This is the soft part of the safety edge across the front and rear of a mobile robot. It carries a contact strip that must close when something touches the edge, and it must give further after that.

Datum: the skin's face, at the middle of the rail.

- The rail is a C section, 17 mm high, 10 deep, with 1.5 mm walls and an 8 mm mouth facing out, 786 mm long. Screw heads stand 2.2 mm high on its back wall.
- Contact strip: 13 mm high, 6 deep, as long as the rail. Its lead leaves near one end and passes the rail's back at 378 mm from the middle.
- A flat cap closes each end.

Room: 50 mm outward, 15 below the middle. It must be replaceable by sliding it out endways. Indoors, 5 to 40 °C, mopped floors. 300 a year.

Everything but one hole is the same along the length, so this is an extruded EPDM profile, cut to 786 mm. It is 20 mm high and stands out 40, with 8 mm radii at the nose.

From the skin outward:

- A T foot, 13 mm wide and 3.8 thick, hooks 2.5 mm behind each lip of the rail. It has 0.5 mm of play, also over the screw heads, so it can be drawn in by hand.
- Thin skirts cover the rail's sides.
- A chamber of 14 x 15 mm collapses once the switch has closed.
- The strip lies in a channel 14 mm high and 7 deep, 4.5 mm behind the nose, so that a touch reaches it early.

An 8 mm hole runs from the back into the channel at 376 mm, 2 mm inboard of the rail's hole, toward the lead's bend. The lead is tucked in there from the open end before the cap goes on.

The part in CadQuery (millimetres):

```python
"""End bumper."""

import cadquery as cq

BUMPER_H, BUMPER_OUT, BUMPER_NOSE, BUMPER_END_L = 20, 40, 8, 790
BUTTON_HEAD = {4: (7.6, 2.2, 2.5)}  # ISO 7380: head, height and key
RAIL, RAIL_WALL, RAIL_MOUTH, CAP_T = (17, 10), 1.5, 8, 2
FOOT_PLAY, SKIRT_PLAY = 0.5, 0.25  # all round the rubber's foot, which hooks 2.5 behind each lip, and beside the rail
RAIL_CABLE = 378
LEAD_HOLE_X = RAIL_CABLE - 2  # in the rubber, toward the lead's bend
STRIP_Y = 32
STRIP = (6, 13)
STRIP_PLAY = 1
LEAD_HOLE = 8

half_length = BUMPER_END_L / 2 - CAP_T


def symmetric(upper_half):
    return upper_half + [(x, -y) for x, y in upper_half[::-1]]


def rounded_bar(y, width, height, radius):
    """A bar along the bumper with all four long edges rounded."""
    return (
        cq.Workplane("YZ")
        .center(y, 0)
        .rect(width, height)
        .extrude(half_length, both=True)
        .edges("|X")
        .fillet(radius)
    )


def rail_space():
    half, deep, t, play = RAIL[0] / 2, RAIL[1], RAIL_WALL, FOOT_PLAY
    sole, foot, neck = t + BUTTON_HEAD[4][1] + play, half - t - play, RAIL_MOUTH / 2 - play
    return (
        cq.Workplane("YZ")
        .polyline(symmetric([
            (sole, foot),
            (deep - t - play, foot),
            (deep - t - play, neck),
            (deep, neck),
            (deep, half + SKIRT_PLAY),
            (-1, half + SKIRT_PLAY),
        ]))
        .close()
        .extrude(half_length, both=True)
        .edges("|X")
        .edges(">>Y[1]")  # the corners of the foot's sole
        .fillet(0.5)
    )


def make_end_bumper():
    bumper = (
        cq.Workplane("YZ")
        .center(BUMPER_OUT / 2, 0)
        .rect(BUMPER_OUT, BUMPER_H)
        .extrude(half_length, both=True)
        .edges("|X and >Y")
        .fillet(BUMPER_NOSE)
    )
    # its T foot slides into the rail, over the screws' heads
    bumper = bumper.cut(rail_space())
    # a chamber that gives way after the switch has closed
    bumper = bumper.cut(rounded_bar(19.5, 14, BUMPER_H - 5, 2))
    # the contact strip's channel
    bumper = bumper.cut(rounded_bar(STRIP_Y, STRIP[0] + STRIP_PLAY, STRIP[1] + STRIP_PLAY, 3.3))
    # the strip's lead is tucked in here, from the channel's open end
    lead_hole = (
        cq.Workplane("XZ", origin=(LEAD_HOLE_X, 0, 0))
        .circle(LEAD_HOLE / 2)
        .extrude(-STRIP_Y)
    )
    return bumper.cut(lead_hole)


result = make_end_bumper()
```
